This wall closes the left side of a desktop mill and holds the left ends of two steel rods that carry its tool. Places are given in mm as distance from the machine's front / height above the bench. The rods are 12 mm thick in front and 15 mm at the rear. Their 8 mm spigots enter at 131/148 and 249/148, with their shoulders against the inner face; the tool carriage's bores set their spacing. The base joins at height 23, by M4 screws at 45, 140, 235 and 335 and 3 mm dowels at 70 and 310. A motor unit outside is held by M3 screws at 274/150.5, 227/141.5 and 234/148.5. Its 0.9 mm ropes pass at 264/169.5 and 279.9/169.5 and wander 5 mm up and down. A rope end at 264/157.1 pulls inward with up to 85 N. The floor is held by M3 screws at height 50.5, at 30, 160 and 250, and a rear beam by M3 screws at 290/141 and 358/141. The motor's lead needs a 15 mm hole at 324/140, and a peg for the front guard an M3 clinch nut at 85/180. Caps and cover, also screwed on, leave room from 2.5 to 379.1 deep and up to 198.2 high. Under the caps, which cover 53 mm at each end, the room is only 196 high, and from 30 mm off the end it slopes down to 162. The caps take 2.9 mm tapping screws at 8.6/68, 8.6/102 and 23/178, and as far from the rear. The cover's pillars stand on an M4 screw at 59/72 and on M4 clinch studs at 59/122, 318/42 and 284/108. We need 2,000 a year.

The wall has to place two rods and square them to the base, while everything else on it needs only plain holes and slots. A flat 2 mm blank of DC01 steel does this, laser cut and powder coated, with no bends to disturb the hole positions.

The rear rod gets a reamed 8 mm hole, which fixes its place. The front rod gets a broached slot, 8 mm high and 9 mm long. It holds the rod's height and lets the carriage's bores set the distance.

The dowel holes are reamed to 2.98 mm, as laser cutting is too coarse for a press fit, so the dowels press into the wall and the base slips over them. These holes, the rear rod's hole and the front rod's slot are masked for coating, as the powder would close them by about 0.1 mm. The clinch nut and studs are pressed into the bare sheet before coating, and their threads are masked too.

The rope end pulls only 17.5 mm from the rear rod's centre. That rod's shoulder backs the sheet 10 mm away, so 2 mm is enough without a rib.

Each rope passes through an upright slot of 14 by 5 mm. With 10 mm of wander and its own 0.9 mm, the rope keeps about 1.5 mm at each end. The top corners are sloped to lie inside the caps.

The model, in OpenSCAD:

```openscad
// Left wall.

$fn = 96;

WIDTH = 476.8;
DEPTH = 381.6;
FRAME_T = 2;
COVER_T = 0.8;
CLEAR_3 = 3.4;  // clearance holes by screw
CLEAR_4 = 4.5;
NUT_HOLE_3 = 4.2;  // for clinch nuts, where a sheet is thinner than its screw. A clinch stud takes a hole of its own diameter
TIGHT = 0.02;  // of a dowel or rod in its hole, and a plug in its socket
DOWEL_D = 3;
STUD_D = 4;
PILLAR_L = 85;
WALL_OUT = WIDTH / 2 - COVER_T - PILLAR_L;
HOUSING_TOP = 199;
CAP_L = 53;
CAP_WALL = 2.5;
CAP_KNEE_Z = 163;
CAP_BROW_Y = 29;
CAP_SCREWS = [[8.6, 68], [8.6, 102], [23, 178]];  // y, z; the middle one also holds a peg
PILLARS = [[59, 72], [59, 122], [318, 42], [284, 108]];  // y, z; the first is on a screw, the others on studs
UPPER_PEG = [85, 180];
FOOT_H = 12;
PAN_SCREWS = [for (y = [45, 140, 235, 335]) [y, 23]];  // y, z
PAN_DOWELS = [for (y = [70, 310]) [y, 23]];  // y, z; they square the bridge to the table: the pan has a hole for the front one and a level slot for the rear one
FLOOR_SKIRT_LOW = 45.5;
FLOOR_SIDE_SCREWS = [for (y = [30, 160, 250]) [y, FLOOR_SKIRT_LOW + 5]];  // y, z
BEAM_SCREWS = [[290, 141], [358, 141]];  // y, z
X_ROD_Z = 148;
FRONT_ROD_Y = 131;
REAR_ROD_Y = 249;
SPIGOT_D = 8;
ROD_FLOAT = 1;  // the second rod of a pair lies in level slots, so much longer than wide: they give its height, its bushes its distance
ROPE_R = 7.95;
ROPE_PLANE = -41;
DRIVE_SCREWS = [[2, -22], [-45, -13], [-38, -20]];  // y, z on the bracket's web
X_ROPE_Y = 264;
X_ROPE_Z = 173;
X_DRUM_Y = X_ROPE_Y + ROPE_R;
X_ANCHOR_Z = X_ROPE_Z - 2 * ROPE_R;
X_DRUM_DROP = 3.5;  // the drum lies lower, so that the rope runs square to it where the carriage is nearest
ROPE_SLOT = [14, 5];  // in the walls; the rope walks 5 mm each way along its drum
X_MOTOR_WAY = [324, 140];  // y, z
X_MOTOR_WAY_D = 15;

X_DRUM_Z = X_ROPE_Z - X_DRUM_DROP;

inset = CAP_WALL + 0.3;
top = HOUSING_TOP - COVER_T;
front = [
    [inset, FOOT_H],
    [inset, CAP_KNEE_Z - 1.2],
    [CAP_BROW_Y + 1.2, HOUSING_TOP - 3.2],
    [CAP_L + 0.2, HOUSING_TOP - 3.2],
    [CAP_L + 0.2, top]
];

// The same points at the other end of the wall, in reverse order.
function rear(points) =
    [for (i = [len(points) - 1 : -1 : 0]) [DEPTH - points[i][0], points[i][1]]];

function web_screws() =
    [for (p = DRIVE_SCREWS) [X_DRUM_Y + p[0], X_DRUM_Z + ROPE_PLANE - p[1]]];

module through(spots, d) {
    for (p = spots)
        translate(p) circle(d = d);
}

// An upright slot.
module slot(u, v, length, width) {
    hull()
        for (k = [-1, 1])
            translate([u, v + k * (length - width) / 2]) circle(d = width);
}

module rod_slot(u, v, d) {
    r = d / 4;
    translate([u, v])
        offset(r = r)
            square([d + ROD_FLOAT - 2 * r, d - 2 * r], center = true);
}

// The wall in y and z.
module plate() {
    difference() {
        polygon(concat(front, rear(front)));
        through([[REAR_ROD_Y, X_ROD_Z]], SPIGOT_D);
        rod_slot(FRONT_ROD_Y, X_ROD_Z, SPIGOT_D);
        through(PAN_DOWELS, DOWEL_D - TIGHT);
        through(concat(PAN_SCREWS, [PILLARS[0]]), CLEAR_4);
        through(concat(FLOOR_SIDE_SCREWS, BEAM_SCREWS, CAP_SCREWS, rear(CAP_SCREWS), [[X_ROPE_Y, X_ANCHOR_Z]]), CLEAR_3);
        through(web_screws(), CLEAR_3);
        through([for (i = [1 : len(PILLARS) - 1]) PILLARS[i]], STUD_D);
        through([UPPER_PEG], NUT_HOLE_3);
        for (k = [-1, 1])
            slot(X_DRUM_Y + k * ROPE_R, X_DRUM_Z, ROPE_SLOT[0], ROPE_SLOT[1]);
        through([X_MOTOR_WAY], X_MOTOR_WAY_D);
    }
}

translate([-WALL_OUT, 0, 0])
    rotate([90, 0, 90])
        linear_extrude(height = FRAME_T)
            plate();
```
